This housing carries the turning barrel of a pipe camera and closes its fixed base against water and 1 bar of gas. Measured from the barrel's rear face backwards, it holds two 24 mm lip seals between 0.5 and 6.5 mm and two bearings of 24 mm outside diameter at 7.7 to 13.7 and 19.7 to 25.7, with a gear 13.2 mm across behind them and its 7.6 mm pinion 9.6 mm below the axis, between 26.4 and 29.9. It plugs into a base of 32 mm bore and 42 mm collar whose mouth lies at 2 mm and which has three M3 set screws at 5.75 mm, and a motor plate with two 2.1 mm holes, 13.9 mm to each side, lies on its rear at 30.5; 300 a year are built.

Bearings and seals share one outside diameter, so seats of one size, 23.99 mm, take all four as a press fit. A 1 mm lip between the bearings sets their distance. I turn the part from 6061, and bore the front seat with the finished spigot held in a collet, so that both seats line up.

The 31.97 mm spigot carries an O-ring groove 11.5 mm behind the barrel's face. A second groove, 1 mm deep, receives the three set screws. Gas at 1 bar pushes on the 32 mm bore with 0.1 × 804 = 80 N, or 27 N a screw, and the groove's wall holds that.

A flange 1.5 mm thick meets the base's mouth and leaves 0.5 mm to the turning barrel. At the rear, an 8.5 mm pocket makes room for the pinion, and two M2 threads hold the motor plate.

The model, in CadQuery:

```python
"""Roll housing: z forward from the barrel's rear face, x up."""

import cadquery as cq

SIDES = (-1, 1)
LEAD_IN = 0.4  # chamfer on seats and spigots
SLIP = 0.015
SEAT_PRESS = 0.01
PITCH = {1.6: 0.35, 2: 0.4, 3: 0.5, 4: 0.7, 5: 0.8, 6: 1}  # ISO coarse threads
GLAND_DEEP = 1.15
GLAND_WIDE = 2
LOCK_DEEP = 1
BASE_BORE = 16
COLLAR_R = 21
COLLAR_Z = (-9.5, -2)
COLLAR_SCREW = -5.75
ROLL_BEARING, ROLL_BEARINGS_Z, ROLL_SEAL, ROLL_SEAL_Z = (12, 24, 6), (-25.7, -13.7), (16, 24, 3), -3.5  # 6901, and two seals back to back
HOUSING_END = -30.5
HOUSING_SEAL = -11.5
PLATE_SCREW = 13.9
MODULE = 0.4
PINION_TEETH = 17
ROLL_TEETH = 31
ROLL_CENTRES = MODULE * (PINION_TEETH + ROLL_TEETH) / 2


def tapped(at, m, deep):
    """A blind thread, with its core hole two pitches deeper."""
    core, core_deep = m - PITCH[m], deep + 2 * PITCH[m]
    return (
        cq.Workplane("XZ")
        .polyline([(0, 0), (m / 2, 0), (m / 2, deep), (core / 2, deep), (core / 2, core_deep), (0, core_deep + 0.3 * core)])
        .close()
        .revolve(360, (0, 0), (0, 1))
        .translate(at)
    )


def notch(r, z, deep, wide):
    """The four corners of a groove in a turned outline, with z rising."""
    return [(r, z - wide / 2), (r - deep, z - wide / 2), (r - deep, z + wide / 2), (r, z + wide / 2)]


spigot, seat, front = BASE_BORE - SLIP, (ROLL_BEARING[1] - SEAT_PRESS) / 2, ROLL_SEAL_Z + ROLL_SEAL[2]
rear_stop, front_stop = ROLL_BEARINGS_Z[0] + ROLL_BEARING[2], ROLL_BEARINGS_Z[1]
housing = (
    cq.Workplane("XZ")
    .polyline([
        (seat + LEAD_IN, HOUSING_END), (spigot - LEAD_IN, HOUSING_END), (spigot, HOUSING_END + LEAD_IN),
        *notch(spigot, HOUSING_SEAL, GLAND_DEEP, GLAND_WIDE),
        *notch(spigot, COLLAR_SCREW, LOCK_DEEP, 3.4),
        (spigot, COLLAR_Z[1]), (COLLAR_R, COLLAR_Z[1]), (COLLAR_R, front), (seat + LEAD_IN, front), (seat, front - LEAD_IN),
        (seat, front_stop), (seat - 1, front_stop), (seat - 1, rear_stop), (seat, rear_stop), (seat, HOUSING_END + LEAD_IN),
    ])
    .close()
    .revolve(360, (0, 0), (0, 1))
)

# room for the pinion
housing = housing.cut(cq.Workplane("XY", origin=(-ROLL_CENTRES, 0, HOUSING_END)).circle(8.5 / 2).extrude(4.5))

for s in SIDES:
    housing = housing.cut(tapped((0, s * PLATE_SCREW, HOUSING_END), 2, 4.2))

result = housing
```
